- This piece is the tip of a gear puller's screw. It centres the screw on a shaft's end and passes on the whole thrust while it turns against the shaft.
- Datum: the screw's end face, 10 mm across.
- In the screw (42 HRC): a socket 4 mm across (H10) and 10.5 mm deep, with a 90° countersink 9.5 mm across at the end face, narrowing to 4.8 mm; from there a 60° cone leads down to the 4 mm.
- On the shaft: a flat end with a 60° centre hole, 5.3 mm across at the mouth, 2.5 mm pilot.
- Thrust 44.5 kN, with slow rotation, oiled. Some shafts have no centre hole.
- It must not drop out when the screw is wound back.
- 20,000 a year.

Sliding under 44.5 kN calls for a hard, smooth tip, so I use bearing steel 100Cr6, hardened through to about 58 HRC and polished. It is small and round, and can be cold headed.

A 60° cone, 5.3 mm at its base, fills the centre hole. Alone it would bear about 2,600 MPa, so a pad 9.5 mm across and 2.5 mm thick sits round it and rests on the shaft's face. Together they bear about 670 MPa, and the pad alone about 910 MPa, edge radii left out.

A shaft without a centre hole is drilled before the pull, because this part can't press on a plain end: the cone stands 3.7 mm proud of the pad, so its 1 mm tip would take the whole thrust, at over 50,000 MPa, and dig in, skid or break. The hole is made with a 2.5 mm centre drill, 60°, sunk until the mouth is 5.3 mm across; with a smaller mouth the pad wouldn't reach the shaft's face. I ask for this step in the puller's instructions, ahead of the first turn of the screw, with a warning never to pull on an undrilled shaft.

Steel this hard dislikes bending. The pad's back is therefore a 90° cone that beds in the screw's countersink and is supported out to its rim. The feet of cone and stem have 1 mm radii; the cone's dents the hole's sharp mouth slightly as the pad seats.

The stem is 4.12 mm across its knurl, which cuts into the softer socket and holds by the press fit. A 1 mm lead starts it straight. At 9.5 mm long it stops short of the socket's floor, so the cone always seats first.

The part in CadQuery (millimetres):

```python
"""Centre point."""

from math import radians, tan
import cadquery as cq

SOCKET_D = 4
PAD_D, PAD_H, PAD_R = 9.5, 2.5, 0.25  # the pad carries the thrust, the cone centres it
POINT_D, POINT_ANGLE, POINT_FLAT = 5.3, 60, 1  # fills a shaft's centre hole DIN 332 A2.5, a shaft without one is drilled first
SINK_ANGLE = 90  # the pad's back is a cone that beds in a countersink of the screw, so that the thrust does not bend it
ROOT_R = 1  # at the foot of the cone and of the stem
STEM_D, STEM_L = SOCKET_D + 0.12, 9.5  # over its knurl, a press fit in the screw
STEM_LEAD, LEAD_ANGLE = 1, 15
POINT_H = PAD_H + (POINT_D - POINT_FLAT) / 2 / tan(radians(POINT_ANGLE / 2))


def sink_depth(d):
    """How far inside the screw's end its countersink, and the pad's back, have this diameter."""
    return (PAD_D - d) / 2 / tan(radians(SINK_ANGLE / 2))


def point_outline():
    """Half section of the centre point, from the stem's end to the tip."""
    points = [(0, -STEM_L), (STEM_D / 2 - STEM_LEAD * tan(radians(LEAD_ANGLE)), -STEM_L), (STEM_D / 2, STEM_LEAD - STEM_L),
              (STEM_D / 2, -sink_depth(STEM_D)), (PAD_D / 2, 0), (PAD_D / 2, PAD_H), (POINT_D / 2, PAD_H),
              (POINT_FLAT / 2, POINT_H), (0, POINT_H)]
    radii = [PAD_R, PAD_R, ROOT_R, PAD_R, PAD_R, ROOT_R, PAD_R]
    outline = cq.Sketch().polygon(points + points[:1])
    for (x, z), r in zip(points[1:-1], radii):
        outline = outline.reset().vertices(cq.selectors.NearestToPointSelector((x, z, 0))).fillet(r)
    return outline.reset()


point = cq.Workplane("XZ").placeSketch(point_outline()).revolve(360, (0, 0, 0), (0, 1, 0))

result = point
```
